A drone's tail is an inverted V of two panels, and this part joins them at the top. The left panel is taken off for transport; the right one stays on for good.

- Each panel rises toward the middle at 36°. The panels' end faces are centred 34.3 mm either side of the middle.
- Panel section: 181 mm chord, 15 mm thick at most, fading to a 1 mm trailing edge from a hinge line 120 mm behind the leading edge.
- From each panel an 8 mm spar stands out by 11.4 mm, 94 mm behind the leading edge, and a 4 mm pin by 10 mm, 28 mm behind it. Both lean aft by 2.5°.
- A toggle latch on the left panel's outer face, 59 mm behind the leading edge, hooks a catch on this part. The catch needs a flat 20 mm wide and 16 mm long from the seam, 1.5 mm above the section's middle, and two M3 screws 10.5 mm in, 8.4 mm apart.
- Each panel's tip loads it with up to 16 N.
- 100 a year; outdoors, in full airflow.

The panels' section has to be carried round two 36° bends with sockets from both sides. Milling that from solid would waste most of the block, and at 100 a year I would not pay for a mould, so it is sintered in PA12.

The full section is swept along the path, so the joints show no step. Each end runs straight for 14 mm before the bend. That length holds the spar's 11.4 mm and the pin's 10 mm, in holes of 8.2 and 4.1 mm. Sintered holes can come out 0.2 mm small, and the pin has only 0.1 mm of play, so all four are drilled out to size afterwards. Spar and pin sit 66 mm apart and together stop the panel from twisting. A bend radius of 25 mm leaves a short flat top in the middle.

Two slots run through from end to end, one near the nose and one about the hinge line. They save weight, and the powder comes out of their open ends.

On the left a well gives the catch its flat. The 4 mm holes for melt-in inserts go 7 mm deep, which leaves about 2 mm of nylon under them.

The model, in CadQuery:

```python
"""Tail apex. The full section, carried from one panel over a short flat top to the other.

Drawn where it stands in the aircraft: x runs aft from the aircraft's nose, with this part's leading edge at 1877, y to the right from the middle, z up from the floor.
"""

import math
import cadquery as cq

INSERT_D, INSERT_LENGTH = 4, 6  # M3 melt-in insert
TE_HALF = 0.5
BOOM_Y = 510
BOOM_Z = 263
TAIL_ANGLE, TAIL_SPAN, TAIL_ROOT_Y, APEX_STUB, APEX_RADIUS = 36, 588, 14, 14, 25
TAIL_LE = 1877  # x at the end of the span
TAIL_FOIL = [(0.008, 1.7), (0.035, 3.4), (0.09, 5), (0.2, 6.6), (0.4, 7.5), (0.6, 7.2), (0.8, 6.1), (0.9, 5.5), (1, 4.75)]  # part of the way to the hinge, half thickness
TAIL_HINGE_X = 1971
TAIL_SWEEP = 2.5
RUDDER_CHORD = 61
TAIL_SPAR_D = 8
TAIL_SPAR_AHEAD = 26
TAIL_LATCH_X = 1936
TAIL_LATCH_Z = 1.5
TAIL_PIN_X = 1905
CATCH_HOLES = [(10.5, -4.2), (10.5, 4.2)]
WELL_WIDTH, WELL_X = 20, (-50, 16)  # from the seam: the 16 mm cut this part, the 50 mm lie over the left panel
TAIL = cq.Location((0, -BOOM_Y, BOOM_Z), (TAIL_ANGLE, 0, 0))  # the left one


def tan(degrees):
    return math.tan(math.radians(degrees))


def point(place, x=0, y=0, z=0):
    return (place * cq.Location((x, y, z))).toTuple()[0]


def tail_hinge(y):
    return TAIL_HINGE_X + y * tan(TAIL_SWEEP)


UP_THE_SPAR = cq.Location((0, 0, 0), (0, 0, -TAIL_SWEEP)) * cq.Location((0, 0, 0), (-90, 0, 0))
TAIL_SPAR = cq.Location((tail_hinge(0) - TAIL_SPAR_AHEAD, 0, 0)) * UP_THE_SPAR  # z up the spar
TAIL_SPAR_END = TAIL_SPAN + 12
TAIL_LATCH = cq.Location((TAIL_LATCH_X, TAIL_SPAN, TAIL_LATCH_Z), (0, 0, 90))
TAIL_PIN = cq.Location((TAIL_PIN_X, TAIL_SPAN, 0)) * UP_THE_SPAR

# the path: a stub, a bend, the flat top, and the same down the other side
setback = APEX_RADIUS * tan(TAIL_ANGLE / 2)
_, start_y, start_z = point(TAIL, y=TAIL_SPAN)
_, bend_y, bend_z = point(TAIL, y=TAIL_SPAN + APEX_STUB)
_, corner_y, top_z = point(TAIL, y=TAIL_SPAN + APEX_STUB + setback)
top_y = corner_y + setback
path = (
    cq.Workplane("YZ")
    .moveTo(start_y, start_z)
    .lineTo(bend_y, bend_z)
    .tangentArcPoint((top_y, top_z), relative=False)
    .lineTo(-top_y, top_z)
    .tangentArcPoint((-bend_y, bend_z), relative=False)
    .lineTo(-start_y, start_z)
)

# the section, with its two slots
hinge = tail_hinge(TAIL_SPAN)
te = hinge + RUDDER_CHORD
rows = [*reversed(TAIL_FOIL), (0, 0), *((u, -z) for u, z in TAIL_FOIL)]
points = [(TAIL_LE + (hinge - TAIL_LE) * u, z) for u, z in rows]
side = cq.Plane(TAIL * cq.Location((0, TAIL_SPAN, 0), (90, 0, 0)))
section = cq.Workplane(side).spline(points).lineTo(te, -TE_HALF).lineTo(te, TE_HALF).close()
for x0, x1, height in ((TAIL_LE + 7, TAIL_PIN_X - 5, 6.5), (hinge - 18, hinge + 18, 4.5)):
    section = section.moveTo((x0 + x1) / 2, 0).slot2D(x1 - x0, height)
apex = section.sweep(path, transition="transformed")

# spar and pin holes, on both sides
spar = (
    cq.Workplane(cq.Plane(TAIL * TAIL_SPAR))
    .workplane(offset=TAIL_SPAR_END + 0.5)
    .circle(TAIL_SPAR_D / 2 + 0.1)
    .extrude(-20)
)
pin = cq.Workplane(cq.Plane(TAIL * TAIL_PIN)).circle(2.05).extrude(21 / 2, both=True)
for bore in (spar, pin):
    apex = apex.cut(bore).cut(bore.mirror("XZ"))

# the latch's well, with the insert holes in its floor
well = (
    cq.Workplane(cq.Plane(TAIL * TAIL_LATCH))
    .moveTo(WELL_X[0], 0)
    .box(WELL_X[1] - WELL_X[0], WELL_WIDTH, 20, centered=(False, True, False))
    .pushPoints(CATCH_HOLES)
    .circle(INSERT_D / 2)
    .extrude(-(INSERT_LENGTH + 1))
)

result = apex.cut(well)
```
